Design the front end shield of a flange-mounted servo motor; 3,000 a year. Distances run rearward from the flange face.

- Machine: pilot 180 j6, 4 mm high; four 14 mm holes on a 215 mm circle, at 45°. The bay is 215 mm wide.
- Housing: starts at 18 mm, bore 175 mm, M6 threads at (±80, ±58.5) and (±58.5, ±80).
- Ball bearing: 90 mm outside, from 17 to 40 mm. In front of it a shim and a circlip, 50 mm across, turn with the shaft and reach forward to 14.75 mm.
- Shaft seal: 52 mm outside, from 3 to 10 mm. A customer's hub of up to 110 mm turns against the shaft shoulder at 0.
- Brake: face at 42 mm, with a 2 mm spigot that must clamp the bearing's outer ring. Four M6 threads on a 104 mm circle at 45°, a 4 mm dowel 49.5 mm below the axis.

It carries 2,520 N across the bearing, 550 N along it, 102 N m, and the hanging 34 kg motor. Hose water must stay out. We cannot grind light alloys.

The shield must hold a bearing, a seal and a brake in line with the machine's seat, and stay light. I cast it in A356 in a gravity die and turn it from both sides.

The flange is 192 mm square and 18 mm thick, with its corners cut by 19 mm. This keeps it inside the bay, where a round plate of 250 mm would not fit. Behind it, eight 6 mm ribs join the 108 mm bearing hub to the spigot ring.

The hub ends at 41.7 mm, 0.3 mm short of the brake's face, so the brake's screws clamp the bearing ring against its shoulder. Their heads sit in 12 mm counterbores with room for sealing rings. An O-ring groove in the spigot seals the housing.

A 119 mm recess, its floor 2 mm behind the shaft shoulder, lets the hub turn clear. The pilot is fine-turned; its 0.025 mm band must be proved on the first articles.

The model, in CadQuery:

```python
"""Front shield. The flange's face is z = 0 and the rear lies at negative z; y is up."""

import math
import cadquery as cq

FRAME = 192
FLANGE_T, FLANGE_CORNER = 18, 19
MOUNT_PCD, MOUNT_HOLE = 215, 14  # flange DIN 42948 A250 (IEC FF215), for M12 screws
PILOT_D, PILOT_H = 180, 4  # pilot of DIN 42948 A250 (IEC FF215), j6
TIE_OUT, TIE_SIDE = 80, 58.5  # the screws into the housing
CLEAR = {2.5: 2.9, 3: 3.4, 4: 4.5, 5: 5.5, 6: 6.6}
LEAD_IN = 0.5
STOCK, DRAFT = 1.5, 2  # gravity die castings: machining stock, draft in degrees
STATOR_D = 175
SEAL_OD = 52
SEAL_W = 7
SEAL_X = -3
FRONT_BEARING, FRONT_BEARING_X = (40, 90, 23), -40  # 6308, the fixed bearing; its rear face
BRAKE_X = -42
BRAKE_PCD = 104
BRAKE_PIN_D = 4
BRAKE_PIN_IN = 7
BRAKE_PIN_AT = 49.5
CORD_DEPTH = 1.6
CORD_GROOVE = 2.8
SPIGOT_L, SPIGOT_IN, SPIGOT_GROOVE, SPIGOT_PLAY = 9, 160, 3, 0.1
FRONT_WEB, FRONT_HUB_D, LOBE_D, RIB_T, RIBS = 9, 108, 17, 6, 8
PILOT_RECESS_D, RECESS_X = 119, -2  # inside the pilot: a hub on the shaft's shoulder runs 2 clear of its floor
THROAT_D, THROAT_X = 47, -12  # between the seal and the front bearing
TIE_BORE, TIE_SINK = 11, 6.5  # counterbores in the flange
BRAKE_SCREW_SEAT = -11.5
BRAKE_SCREW_BORE = 12
FRONT_HUB_X = BRAKE_X + 0.3  # short of the brake's flange, so that its screws clamp the bearing's outer ring


def tan(angle):
    return math.tan(math.radians(angle))


def polar(radius, angle):
    return radius * math.cos(math.radians(angle)), radius * math.sin(math.radians(angle))


def corners(x, y):
    return [(x, y), (-x, y), (-x, -y), (x, -y)]


REAR_TIES = corners(TIE_OUT, TIE_SIDE)
FRONT_TIES = REAR_TIES + corners(TIE_SIDE, TIE_OUT)
MOUNTS = corners(*polar(MOUNT_PCD / 2, 45))
BRAKE_SCREWS = corners(*polar(BRAKE_PCD / 2, 45))


def revolved(points, rounds=None):
    """A ring from its half section in (radius, z); rounds gives the fillets, by corner."""
    half = cq.Sketch().polygon([*points, points[0]])
    for corner, radius in (rounds or {}).items():
        nearest = cq.selectors.NearestToPointSelector((*points[corner], 0))
        half = half.reset().vertices(nearest).fillet(radius)
    return cq.Workplane("XZ").placeSketch(half.reset()).revolve(360, (0, 0, 0), (0, 1, 0))


def drilled(d, depth):
    """A blind hole below z = 0, with the drill's point."""
    return revolved([(0, 0), (d / 2, 0), (d / 2, -depth), (0, -depth - d / 2 / tan(70))])


def spigot(d, face, way, length=SPIGOT_L, land=SPIGOT_GROOVE):
    """A spigot for a bore of d, from its lead-in to its root at z = face, with the O-ring's groove."""
    r, floor = (d - SPIGOT_PLAY) / 2, d / 2 - CORD_DEPTH
    steps = [(r - LEAD_IN, length), (r, length - 2 * LEAD_IN), (r, land + CORD_GROOVE), (floor, land + CORD_GROOVE), (floor, land), (r, land), (r, 0)]
    return [(radius, face + way * along) for radius, along in steps]


def at_rib(edge):
    """Where a rib's flanks and its end meet the walls and the web; not the long edges of its end."""
    c, end = edge.Center(), 1 - FLANGE_T - SPIGOT_L / 2
    off = math.degrees(math.atan2(c.y, c.x)) % (360 / RIBS) - 180 / RIBS
    long_edge = edge.Length() > RIB_T and c.z < end + 1
    return c.z > end - 0.5 and abs(off) < 4 and not long_edge


def at_lobe(edge):
    """Where a brake screw's lobe meets the hub and the web."""
    c, (x, y) = edge.Center(), BRAKE_SCREWS[0]
    near = math.hypot(abs(c.x) - x, abs(c.y) - y) < LOBE_D / 2 + 2
    return near and c.z > FRONT_HUB_X - STOCK + 1 and edge.geomType() != "LINE"


def front_shield_casting():
    back, lip, hub_end = -FLANGE_T - STOCK, -FLANGE_T - SPIGOT_L - STOCK, FRONT_HUB_X - STOCK
    pilot, ring, inside, hub = PILOT_D / 2 + STOCK, STATOR_D / 2 + STOCK, SPIGOT_IN / 2, FRONT_HUB_D / 2
    seat, shoulder = FRONT_BEARING[1] / 2 - STOCK, FRONT_BEARING_X + FRONT_BEARING[2] - STOCK
    lean, nose, recess, floor = tan(DRAFT), PILOT_H + STOCK, PILOT_RECESS_D / 2 - STOCK, RECESS_X + STOCK

    # between the hub and the spigot
    section = [(inside, lip), (inside + (lip + FRONT_WEB) * lean, -FRONT_WEB), (hub - (hub_end + FRONT_WEB) * lean, -FRONT_WEB), (hub, hub_end), (inside, hub_end)]
    rib_l, rib_h = inside - hub + 5, FLANGE_T + SPIGOT_L / 2 - FRONT_WEB
    rib = (
        cq.Workplane("XY", origin=(0, 0, -FRONT_WEB + 1))
        .rect(rib_l, RIB_T)
        .workplane(offset=-rib_h)
        .rect(rib_l - 2 * rib_h * lean, RIB_T - 2 * rib_h * lean)
        .loft(ruled=True)
        .val()
    )
    ribs = (
        cq.Workplane("XY")
        .polarArray((hub + inside) / 2, 180 / RIBS, 360, RIBS)
        .eachpoint(lambda loc: rib.moved(loc), True)
    )
    hollow = revolved(section, {1: 4, 2: 4}).cut(ribs).edges().filter(at_rib).fillet(2)
    lobe = cq.Solid.makeCone(LOBE_D / 2, LOBE_D / 2 - hub_end * lean, -hub_end)
    lobes = (
        cq.Workplane("XY", origin=(0, 0, hub_end))
        .pushPoints(BRAKE_SCREWS)
        .eachpoint(lambda loc: lobe.moved(loc), True)
    )
    hollow = hollow.cut(lobes).edges().filter(at_lobe).fillet(2)

    flange = (
        cq.Sketch()
        .rect(FRAME, FRAME)
        .vertices()
        .chamfer(FLANGE_CORNER)
        .reset()
        .vertices()
        .fillet(4)
        .reset()
    )
    behind = [(0, hub_end), (seat, hub_end), (seat - (shoulder - hub_end) * lean, shoulder), (seat - 4, shoulder), (seat - 4.5, THROAT_X), (0, THROAT_X)]
    return (
        cq.Workplane("XY", origin=(0, 0, back))
        .placeSketch(flange)
        .extrude(FLANGE_T + 2 * STOCK, taper=DRAFT / 2)
        .union(revolved([(0, nose), (pilot, nose), (pilot + 0.3, STOCK), (pilot + 4, STOCK), (pilot + 4, 0), (0, 0)], {2: 2}))
        .union(revolved([(0, 0), (ring + 4, 0), (ring + 4, back), (ring + 0.5, back), (ring, lip), (hub + LOBE_D, lip), (hub + LOBE_D, hub_end), (0, hub_end)], {3: 2}))
        .cut(hollow)
        .cut(revolved(behind, {2: 2, 4: 3}))  # the throat is cast shut: the riser stands on it
        .cut(revolved([(0, floor), (recess - 0.3, floor), (recess, nose), (0, nose)], {1: 2}))
    )


def front_shield_bore():
    """From the hub's end to the pilot's face: bearing seat, throat, seal seat and recess."""
    seat, shoulder, seal = FRONT_BEARING[1] / 2, FRONT_BEARING_X + FRONT_BEARING[2], SEAL_OD / 2
    bearing = [(seat + LEAD_IN, FRONT_HUB_X), (seat, FRONT_HUB_X + LEAD_IN), (seat, shoulder), (THROAT_D / 2, shoulder)]
    recess = [(seal + LEAD_IN, RECESS_X), (PILOT_RECESS_D / 2, RECESS_X), (PILOT_RECESS_D / 2, PILOT_H)]
    return bearing + [(THROAT_D / 2, SEAL_X - SEAL_W), (seal, SEAL_X - SEAL_W), (seal, RECESS_X - 3 * LEAD_IN)] + recess


def front_shield_pilot():
    return [(PILOT_D / 2 - LEAD_IN, PILOT_H), (PILOT_D / 2, PILOT_H - LEAD_IN), (PILOT_D / 2, 0)]


lip, inside = -FLANGE_T - SPIGOT_L, SPIGOT_IN / 2 - 2
turned = [*front_shield_bore(), *front_shield_pilot(), (FRAME, 0), (FRAME, -FLANGE_T), *spigot(STATOR_D, -FLANGE_T, -1)[::-1], (inside, lip), (inside, FRONT_HUB_X)]
pin_hole = (
    drilled(BRAKE_PIN_D, BRAKE_PIN_IN + 1)
    .rotate((0, 0, 0), (1, 0, 0), 180)
    .translate((0, -BRAKE_PIN_AT, FRONT_HUB_X))
)
shield = (
    front_shield_casting()
    .intersect(revolved(turned))
    .copyWorkplane(cq.Workplane("XY"))
    .pushPoints(MOUNTS)
    .hole(MOUNT_HOLE, FLANGE_T)
    .copyWorkplane(cq.Workplane("XY"))
    .pushPoints(FRONT_TIES)
    .cboreHole(CLEAR[6], TIE_BORE, TIE_SINK, FLANGE_T)
    .copyWorkplane(cq.Workplane("XY", origin=(0, 0, PILOT_H)))
    .pushPoints(BRAKE_SCREWS)
    .cboreHole(CLEAR[6], BRAKE_SCREW_BORE, PILOT_H - BRAKE_SCREW_SEAT, PILOT_H - BRAKE_X)
    .cut(pin_hole)
)

result = shield
```
